The last piece of a small robot arm: tools bolt to it, and dealers expect the standard face.

- Tool side, z 0: ISO 9409-1-50-4-M6. That is four M6 on a 50 circle, a 6 mm dowel hole on the same circle at 45° to them, a 31.5 recess, and a 63 boss 6.5 high.
- The gripper's motor, 28 across, reaches back to z −20 through the middle.
- Arm side: a housing 79 outside with a 62 bore, its rim at z −12.5. It has six M3 threads on a 70.5 circle, and a 3 mm dowel on that circle midway between two of them.
- The screws to the arm are put in from the tool side, before the tool.
- Load: 3 kg payload; up to 28 N m from the wrist drives, in bending or torsion.
- Wiped daily; 100 a year.

Nearly every feature lies on a circle, so this is a turned part, in 6061-T6, with its holes drilled afterwards.

The standard asks only for a recess, but the motor has to pass, so I bore the 31.5 right through. The M6 threads run through as well: 14.5 mm of aluminium, well over twice their diameter.

Behind the boss is a 79 mm plate, 6 thick, flush with the housing. A 61.95 spigot, 2 long, centres it in the 62 bore. The M3 heads are sunk 3.2, and their counterbores fit between boss and rim with 0.75 mm inside and 1.25 outside. That is tight, but it keeps the flange no wider than the wrist.

In bending, 28 N m puts 2 × 28 / (6 × 0.03525) = 265 N on the worst M3, which its preload covers easily. The 3.03 mm dowel hole lets the flange go on in one position only, so taught positions survive a repair.

The part in FreeCAD (millimetres):

```python
"""Tool flange. ISO 9409-1-50-4-M6, with the recess bored through for the gripper's motor."""

import math
import FreeCAD as App
import Part
from FreeCAD import Vector

FIT = 0.05
PIN = 3
DOWEL_IN = 6
DOWEL_PLAY = 0.03
TOOL_D = 79
TOOL_PLATE_T = 6
TOOL_ROOM = 62
TOOL_PCD = 70.5
ISO_BOSS, ISO_BOSS_H, ISO_BORE, ISO_PCD, ISO_PIN = 63, 6.5, 31.5, 50, 6  # ISO 9409-1-50-4-M6
FLANGE_PIN_ANGLE = -30
CLEAR = {2: 2.4, 2.5: 2.9, 3: 3.4, 4: 4.5, 6: 6.6, 8: 9}
COUNTERBORE = {2: 4.2, 3: 6, 4: 8, 6: 10.5, 8: 15}
DOWN = Vector(0, 0, -1)


def sin(angle):
    return math.sin(math.radians(angle))


def cos(angle):
    return math.cos(math.radians(angle))


def polar(r, angle, z=0):
    return Vector(r * cos(angle), r * sin(angle), z)


def profile(*corners):
    """Half section for a revolve about z: corners (r, z), or (r, z, chamfer)."""
    points = []
    for k, corner in enumerate(corners):
        here = Vector(corner[0], 0, corner[1])
        if len(corner) == 3:
            for side in (corners[k - 1], corners[(k + 1) % len(corners)]):
                along = Vector(side[0], 0, side[1]) - here
                points.append(here + along * (corner[2] / along.Length))
        else:
            points.append(here)
    return Part.Face(Part.makePolygon(points + [points[0]]))


def reamed(d, depth, at):
    """A blind dowel hole, over its drilled pilot."""
    return [Part.makeCylinder(d / 2, depth, at, DOWN),
            Part.makeCylinder(round(d - 0.2, 1) / 2, depth + 0.6, at, DOWN)]


def bored(d, sunk, depth, at):
    """A counterbored screw hole."""
    return [Part.makeCylinder(CLEAR[d] / 2, depth, at, DOWN),
            Part.makeCylinder(COUNTERBORE[d] / 2, sunk, at, DOWN)]


def around(r, count, z=0, start=0):
    return [polar(r, start + 360 * k / count, z) for k in range(count)]


FLANGE_PIN = polar(TOOL_PCD / 2, FLANGE_PIN_ANGLE, -ISO_BOSS_H)

back, pilot = -ISO_BOSS_H - TOOL_PLATE_T, (TOOL_ROOM - FIT) / 2
part = profile((ISO_BORE / 2, 0, 0.6), (ISO_BOSS / 2, 0, 1), (ISO_BOSS / 2, -ISO_BOSS_H), (TOOL_D / 2, -ISO_BOSS_H, 0.3), (TOOL_D / 2, back), (pilot, back),
               (pilot, back - 2, 0.4), (ISO_BORE / 2, back - 2)).revolve(Vector(0, 0, 0), Vector(0, 0, 1), 360)

holes = [Part.makeCylinder(3, 2 - back, at, DOWN) for at in around(ISO_PCD / 2, 4, 0, 45)]
holes += reamed(ISO_PIN, DOWEL_IN, Vector(0, ISO_PCD / 2, 0))
for at in around(TOOL_PCD / 2, 6, -ISO_BOSS_H):
    holes += bored(3, 3.2, TOOL_PLATE_T, at)
holes.append(Part.makeCylinder((PIN + DOWEL_PLAY) / 2, TOOL_PLATE_T, FLANGE_PIN, DOWN))

result = part.cut(holes).removeSplitter()
Part.show(result)
```
